- The fixed half of an oven door's hinge. It hooks into the oven's frame and carries the pivot. 24,000 a year, two per oven.
- Datum: the pivot; distances run back and up. A 6 mm pin sits there and another, for the spring's links, at (7.6, 16.3).
- The frame's wall has 9 mm studs at (57, 6) and (90, 26), with 13 mm heads 5.2 mm off the wall. A pad with an M4 thread stands 2.5 mm proud at (73, 34.5).
- The foot passes through a 9 mm wide slot in the frame's front, 36 mm behind the pivot. The slot's lower end is level with the pivot.
- The door's arm moves in the same plane. When shut, its lower edge runs through (24, 37), (70, 47) and (103, 28).
- With 20 kg on the open door, the moment about the front stud is 35 Nm, and the links pull toward the room with 1,700 N.
- The door must come off by tipping it 13° and lifting. A 3 mm pin at (21.5, 21) locks the spring first.

The load tries to tip the foot forward over the front stud, so the two studs can hold it without bolts: a notch sits on the front one and a heel presses up under the rear one. With 33 mm between them, 35 Nm becomes about 1,060 N at the heel.

The foot is a flat plate of 2.5 mm S355 steel, pierced and blanked, then zinc plated. It fits between pad and stud heads with 0.2 mm to spare. Above the notch it is 27 mm high, which gives about 120 MPa. The links' pin bears on it with 1,700/(6 × 2.5) = 113 MPa.

An M4 screw into the pad stops it lifting. The notch's rear wall reaches only 2 mm below the stud's middle: enough to help keep the foot from tipping, yet short enough to unhook. A 3.2 mm hole takes the locking pin.

The part in CadQuery (millimetres):

```python
"""Hinge foot. Drawn with the pivot at y = -10, z = 10; y runs back and z up.
Its notch sits on the frame's front stud, and the door's weight and spring press its heel up under the rear one.
A screw holds it down, and with the notch's rear wall keeps it from tipping.
To take the door off: undo the screw, put a 3 mm pin in the lock hole, raise the door until the plates beside its arm meet the pin, tip it on and lift it out."""

from math import cos, radians, sin
import cadquery as cq

T_FOOT = 2.5
M4_CLEAR = 4.5
PIVOT_Y = -10
PIVOT_Z = 10
PIN_HOLE = 6.2
CRANK_R = 18
CRANK_LEAD = 25
CRANK = (PIVOT_Y + CRANK_R * sin(radians(CRANK_LEAD)), PIVOT_Z + CRANK_R * cos(radians(CRANK_LEAD)))
SEAT_STUD = (47, 16)
HEEL_STUD = (80, 36)
STUD_D = 9
LOCK_AT = (11.5, 31)
LOCK_HOLE = 3.2
NOTCH_LIP = 2.2
FOOT_SCREW = (63, 44.5)


def hinge_plate(points, r, t, eyes):
    plate = cq.Workplane("YZ").polyline(points).close().extrude(t / 2, both=True)
    # The two corners at the seat stud fall inside the notch and stay sharp.
    plate = plate.edges("|X").filter(lambda e: abs(e.Center().y - SEAT_STUD[0]) > 5).fillet(r)
    for spot, d in eyes:
        plate = plate.cut(cq.Workplane("YZ").moveTo(*spot).circle(d / 2).extrude(t, both=True))
    return plate


(y, z), heel = SEAT_STUD, HEEL_STUD[1] - STUD_D / 2
points = [(-17, 3), (-3, 3), (11, 11), (y - 4, 11), (y + 4, z - NOTCH_LIP), (88, 21), (88, heel), (69, heel), (69, 50.5), (58, 50.5), (12, 37.5), (-8, 33), (-17, 14)]
foot = hinge_plate(points, 4, T_FOOT, [((PIVOT_Y, PIVOT_Z), PIN_HOLE), (CRANK, PIN_HOLE), (LOCK_AT, LOCK_HOLE), (FOOT_SCREW, M4_CLEAR)])
notch = cq.Workplane("YZ").center(y, z - 5.1).slot2D(10 + STUD_D + 0.2, STUD_D + 0.2, 90).extrude(4, both=True)

result = foot.cut(notch)
```
